The print head of a desktop printer rolls left and right along this part, which itself travels front to back between two side rails. Three are made a year.

Positions are from its centre, x along its length:

- The side rails' inner faces are at x = ±175, and it must never touch them.
- Above each end lies a truck plate, held by M4 slot nuts at x = ±153.5 and ±164 and located by a key 6.1 mm wide and 3 mm deep.
- The head's wheels have a crown of 4 mm radius. They need a straight track above and below, with axles 19.7 mm from the axis.
- A belt 6 mm wide runs along the front and the rear, its back 7.9 mm from the axis. At each end it turns over an idler 7 mm wide, whose rim reaches in as far.
- The head weighs 0.15 kg. If the drive stalls, the belt can twist each end in the horizontal plane with 11 N m.

The beam needs a wheel track, a belt channel and screw slots on different faces. Slotted 20 x 20 extrusion in 6063-T6 has all of them, so it is sawn from stock to 346 mm. That leaves 2 mm to the rail at each end.

The upper and lower slots stay as extruded. Their mouths, 6.2 mm wide with rounded edges, are the wheels' tracks, and the upper one also takes the keys and slot nuts.

The front and rear mouths are too narrow for a 7 mm idler. They are milled 8 mm wide and 2.3 mm deep along the whole length. That leaves 0.5 mm beside the idler and 1 mm beside the belt, and the idler's rim, 2.1 mm deep, stays clear.

After milling, I for horizontal bending is about 6,800 mm⁴, so 11 N m gives 16 MPa. Under the head's weight the beam sags about 0.003 mm.

The part in CadQuery (millimetres):

```python
"""Beam, about its centre. Its length, x in the brief, lies along z here; x points to the rear and y up."""

import math
import cadquery as cq

PROFILE, PROFILE_R, CORE = 20, 1.5, 4.2
SLOT, LIP, LIP_R = 6.2, 1.8, 0.4
CAVITY, CAVITY_DEPTH, SLOT_FLOOR, SLOT_DEPTH = 11, 3.4, 5.6, 6.1
BELT_MOUTH, BELT_MOUTH_DEPTH = 8, 2.3  # a slot's mouth, milled wide where the belt passes in and out
HALF = PROFILE / 2
WIDTH = 390
CROSS_RAIL = WIDTH - 2 * PROFILE
BEAM = CROSS_RAIL - 4
SIDES = (-1, 1)


def is_mouth(edge):
    x, y = abs(edge.Center().x), abs(edge.Center().y)
    return math.isclose(max(x, y), HALF, abs_tol=1e-4) and math.isclose(min(x, y), SLOT / 2, abs_tol=1e-4)


def extrusion(length):
    side = [(SLOT / 2, 0), (SLOT / 2, LIP), (CAVITY / 2, LIP), (CAVITY / 2, CAVITY_DEPTH), (SLOT_FLOOR / 2, SLOT_DEPTH)]
    slot = [(HALF - deep, across) for across, deep in side] + [(HALF - deep, -across) for across, deep in side[::-1]]
    slot_cutter = cq.Workplane("XY").polyline(slot).close().extrude(length / 2, both=True)
    bar = (
        cq.Workplane("XY")
        .box(PROFILE, PROFILE, length)
        .edges("|Z")
        .fillet(PROFILE_R)
        .cut(cq.Workplane("XY").circle(CORE / 2).extrude(length / 2, both=True))
    )
    for angle in (0, 90, 180, 270):
        bar = bar.cut(slot_cutter.rotate((0, 0, 0), (0, 0, 1), angle))
    return bar.edges("|Z").filter(is_mouth).fillet(LIP_R)


length = BEAM
sides = SIDES

bar = extrusion(length)
belt_mouths = (
    cq.Workplane("XY")
    .pushPoints([(side * HALF, 0) for side in sides])
    .box(2 * BELT_MOUTH_DEPTH, BELT_MOUTH, length)
)

result = bar.cut(belt_mouths)
```
